Second stage of the gearbox in a window robot's track drive: this small gear turns with a plastic worm wheel and drives the output gear. Datum: the case's thrust face, distances along the axis.
- It spins on a fixed steel pin of 2 mm; the opposite thrust face is at 11.15 mm.
- Worm wheel: acetal, from 0.45 to 4.45 mm. Its bore can be moulded to any form, and it must not slip at 0.45 N m.
- Output gear: sintered steel, 32 teeth, module 0.6, 20°, profile shift −0.3, from 5.15 to 10.75 mm, with its axis 13.2 mm away.
- Reduction to the output gear: 2.67 to 1.
- About 93 rpm, greased once for life.
- 120,000 pieces a year.

A reduction of 2.67 from 32 teeth makes 12 teeth here. At 0.45 N m they carry 0.45 / 0.0036 = 125 N, around 110 MPa at the root over the gear's 5.6 mm face. That rules out plastic. Phosphor bronze bears it, and runs well both on the steel pin and against the steel gear, so no bush is needed.

Twelve standard teeth would be undercut. A shift of +0.3 avoids that, and matches the gear's −0.3 at the standard distance of 13.2 mm.

The piece is turned from bar, bored to 2.07 mm and hobbed along its whole length of 10.8 mm. The teeth simply run on into the worm wheel, whose moulded bore fits them as a spline. This saves a shoulder, a key and a second cut, and 12 teeth share the torque in the soft acetal. The ends keep 0.35 mm of play between the thrust faces.

The model, in FreeCAD:

```python
"""Pinion. Its end at the worm wheel is z = 0, drawn 0.15 mm from the case's thrust face."""

import math
import FreeCAD as App
import Part
from FreeCAD import Vector

MODULE = 0.6
PINION_TEETH = 12
SHIFT = 0.3
LAY_ANGLE = 40
PINION_BORE = 2.07
PINION_W = 10.8


def outline(*steps):
    """A closed outline: a point draws a line to it, a pair of points an arc through the first to the second."""
    edges = []
    at = steps[0]
    for step in (*steps[1:], steps[0]):
        if isinstance(step, tuple):
            edges.append(Part.Arc(at, *step).toShape())
            at = step[1]
        else:
            edges.append(Part.LineSegment(at, step).toShape())
            at = step
    return Part.Face(Part.Wire(edges))


def polar(r, angle):
    return Vector(r * math.cos(math.radians(angle)), r * math.sin(math.radians(angle)), 0)


def teeth(count, shift=0.0, thinned=0.06):
    """An involute spur gear of 20 degrees, with a tooth on +x."""
    pressure, pitch_r = math.radians(20), MODULE * count / 2
    base_r, tip_r, root_r = pitch_r * math.cos(pressure), pitch_r + MODULE * (1 + shift), pitch_r - MODULE * (1.25 - shift)
    involute = lambda a: math.tan(a) - a
    half = lambda r: math.degrees((MODULE * (math.pi / 2 + 2 * shift * math.tan(pressure)) - thinned) / (2 * pitch_r) + involute(pressure) - involute(math.acos(min(base_r / r, 1))))
    low = max(base_r, root_r)
    mid, steps = (low + tip_r) / 2, []
    for k in range(count):
        at = lambda r, side: polar(r, k * 360 / count + side * half(r))
        steps += [at(root_r, -1), at(low, -1), (at(mid, -1), at(tip_r, -1)), at(tip_r, 1), (at(mid, 1), at(low, 1)), at(root_r, 1)]
    return outline(*steps)


def pinion_plan(thinned=0.06):
    plan = teeth(PINION_TEETH, SHIFT, thinned)
    plan.rotate(Vector(0, 0, 0), Vector(0, 0, 1), -LAY_ANGLE)
    return plan


bore = Part.makeCylinder(PINION_BORE / 2, PINION_W + 2, Vector(0, 0, -1))
result = pinion_plan().extrude(Vector(0, 0, PINION_W)).cut(bore)
Part.show(result)
```
